Please draw the end cover through which a vacuum ejector plugs into its chamber.

The chamber's end has four M4 threads on a rectangle of 148 x 48 mm; take its middle as the origin. A foam gasket of 160 x 60 mm lies on it, 3 mm thick, open over the middle 44 x 46 mm. Spacer rings round the screws let it be squeezed to 2 mm. Your part has to cover the whole gasket.

The ejector sits at the origin. Its head, 64 x 44 mm, seals on the cover's outer face. An M32 thread 16 mm long passes through, and a nut 5 mm thick holds it from inside. It weighs 210 g.

The chamber runs at -60 kPa. The gripper swings among cartons, so screw heads should not catch on them. The next chamber's centre line is 164 mm away. Needed: 800 a year.

The cover carries little: -60 kPa on the 44 x 46 mm opening is 121 N. What matters is two flat faces, one for the gasket and one for the ejector's seal. I mill it from acetal plate, which is light, needs no coating and stays flat at this size.

The outline is the gasket's 160 x 60 mm with 3 mm corners. That leaves 4 mm to a neighbour of the same width.

The ejector's thread sets the thickness. Of its 16 mm the nut takes 5, so 9 mm of plate leaves 2 mm of thread beyond the nut. The hole in the middle is 32.5 mm, which lets the M32 thread pass freely; the head's face seals.

Four 4.5 mm holes take the M4 screws. Their counterbores are 8 mm wide and 2.5 mm deep, so low button heads lie below the surface. Under them 6.5 mm of acetal remains to bear on the spacers.

The part in FreeCAD (millimetres):

```python
"""Ejector cap. z = 0 is its inner face, on the squeezed gasket and so 2 mm outside the chamber's end; z points outward."""

import FreeCAD as App
import Part
from FreeCAD import Vector

CHAMBER = (274, 160, 60)       # one vacuum zone: length, width, height
PORT_IN = 6
END_CAP_T = 9
EJECTOR_THREAD = (32, 16)
CLEAR = {3: 3.4, 4: 4.5, 5: 5.5, 6: 6.6, 8: 9, 10: 11, 12: 13.5}
Z = Vector(0, 0, 1)


def corners(dx, dy, z=0.0):
    return [Vector(i * dx / 2, j * dy / 2, z) for i, j in ((-1, -1), (1, -1), (1, 1), (-1, 1))]


def cavities(points, d, depth, recess):
    """What the drills take out."""
    out = []
    for p in points:
        out.append(Part.makeCylinder(d / 2, depth + 2, p + Z, -Z))
        out.append(Part.makeCylinder(recess[0] / 2, recess[1] + 1, p + Z, -Z))
    return out


EJECTOR_HOLE = EJECTOR_THREAD[0] + 0.5


def end_screw_points():
    return corners(CHAMBER[1] - 2 * PORT_IN, CHAMBER[2] - 2 * PORT_IN)


def end_cap_holes():
    return cavities([p + Z * END_CAP_T for p in end_screw_points()], CLEAR[4], END_CAP_T, recess=(8, 2.5))


def make_end_cap():
    length, width = CHAMBER[1:]
    cap = Part.makeBox(length, width, END_CAP_T, Vector(-length / 2, -width / 2, 0))
    cap = cap.makeFillet(3, [e for e in cap.Edges if e.BoundBox.ZLength > END_CAP_T / 2])
    return cap.cut(end_cap_holes())


cap = make_end_cap()
cap = cap.cut(Part.makeCylinder(EJECTOR_HOLE / 2, 2 * END_CAP_T, Vector(0, 0, -END_CAP_T / 2)))

result = cap
Part.show(result)
```
